Inside a robot's forearm, this tube carries the bend drive from the rear gears to the wrist. Distances run from its rear end. A wheel with a 20 mm bore is pressed on from 1 to 15 mm, and a gear with the same bore from 599 to 620 mm, where the tube may end. Keys of 3 x 3 mm, 10 and 16 mm long, sit at 7.5 and 609.5 mm. Two ball bearings, 25 x 37 x 7 mm, lie at 46 to 53 and at 591 to 598 mm; between them there is room for 50 mm across. An 11 mm shaft turns inside on its own and may bow by 0.6 mm. Its 10 mm front end needs a 14 mm bush, 20 mm long, flush with the tube's front. The torque peaks at 27 N m, at up to 434 rpm. Make 1,500 a year.

Twist matters more than strength here, as it shows up as play at the wrist. Between the bearings I make the tube 28 mm across with a 13 mm bore. At 27 N m it winds up by about 0.2° over its length. The bore leaves 1 mm all round the inner shaft, enough for its bow.

The ends step down to 25 mm for the bearings and 20 mm for the gears, so each part slides over the smaller seats to its own shoulder. The thinnest section is the front end, 20 mm outside and 14 inside, with 23 MPa in torsion before the keyseat is allowed for. The gear seats are 0.04 mm oversize, so the press fit carries the torque along with the keys.

It starts as drawn 42CrMo4 tube, which saves boring 600 mm. Only the ends are turned and bored, then the keyseats are milled. The seats are then ground but not hardened. Nothing rubs on them, and the front keyseat leaves only 1.2 mm of wall over the bore, which would harden through and could crack.

CAD program (FreeCAD, mm):

```python
"""Drive tube. Its axis is z, which runs forward; the rear end lies at z = -13, so the brief's distances are z + 13."""

import FreeCAD as App
import Part
from FreeCAD import Vector

PRESS = 0.04
SEAT = 0.01
LEAD_IN = 0.5
SUN_KEY = (3, 3, 16, 1.8)  # width, height, length, depth
SMALL_KEY = (3, 3, 10, 1.8)
SHAFT_BUSH, BUSH_FLOOR = (10, 14, 20), 587
# outside and inside, each as (diameter, start, end)
DRIVE_TUBE = ([(20 + PRESS, -13, 2), (25 + SEAT, 2, 40), (28, 40, 578), (25 + SEAT, 578, 586), (20 + PRESS, 586, 607)],
              [(13, -13, BUSH_FLOOR), (SHAFT_BUSH[1], BUSH_FLOOR, 607)])
TUBE_KEYS_AT = (-5.5, 596.5)
END_KEYS = (SMALL_KEY, SUN_KEY)


def stepped(steps):
    return [Vector(d / 2, 0, z) for d, *ends in steps for z in ends]


def section_of(outside, inside):
    """The closed half section of a turned piece, with a lead-in chamfer on each square edge."""
    corners = outside + inside[::-1]
    section = []
    for a, b, c in zip(corners[-1:] + corners, corners, corners[1:] + corners[:1]):
        come, go = (b - a).normalize(), (c - b).normalize()
        square = go.cross(come).y > 0.999 and min((b - a).Length, (c - b).Length) > 2.5 * LEAD_IN
        section += [b - come * LEAD_IN, b + go * LEAD_IN] if square else [b]
    return section


def turn(sizes):
    outside, inside = sizes
    section = section_of(stepped(outside), stepped(inside))
    face = Part.Face(Part.makePolygon(section + section[:1]))
    return face.revolve(Vector(0, 0, 0), Vector(0, 0, 1), 360)


def key_floor(sizes, key, z):
    return next(round(d) / 2 for d, start, end in sizes[0] if start < z < end) - key[3]


def keyseat(sizes, key, z):
    width, height, length, depth = key
    floor, half, r = key_floor(sizes, key, z), (length - width) / 2, width / 2
    low, high = z - half, z + half
    outline = Part.Wire([
        Part.LineSegment(Vector(floor, r, low), Vector(floor, r, high)).toShape(),
        Part.Arc(Vector(floor, r, high), Vector(floor, 0, high + r), Vector(floor, -r, high)).toShape(),
        Part.LineSegment(Vector(floor, -r, high), Vector(floor, -r, low)).toShape(),
        Part.Arc(Vector(floor, -r, low), Vector(floor, 0, low - r), Vector(floor, r, low)).toShape(),
    ])
    return Part.Face(outline).extrude(Vector(height, 0, 0))


tube = turn(DRIVE_TUBE)
for size, z in zip(END_KEYS, TUBE_KEYS_AT):
    tube = tube.cut(keyseat(DRIVE_TUBE, size, z))

result = tube
Part.show(result)
```
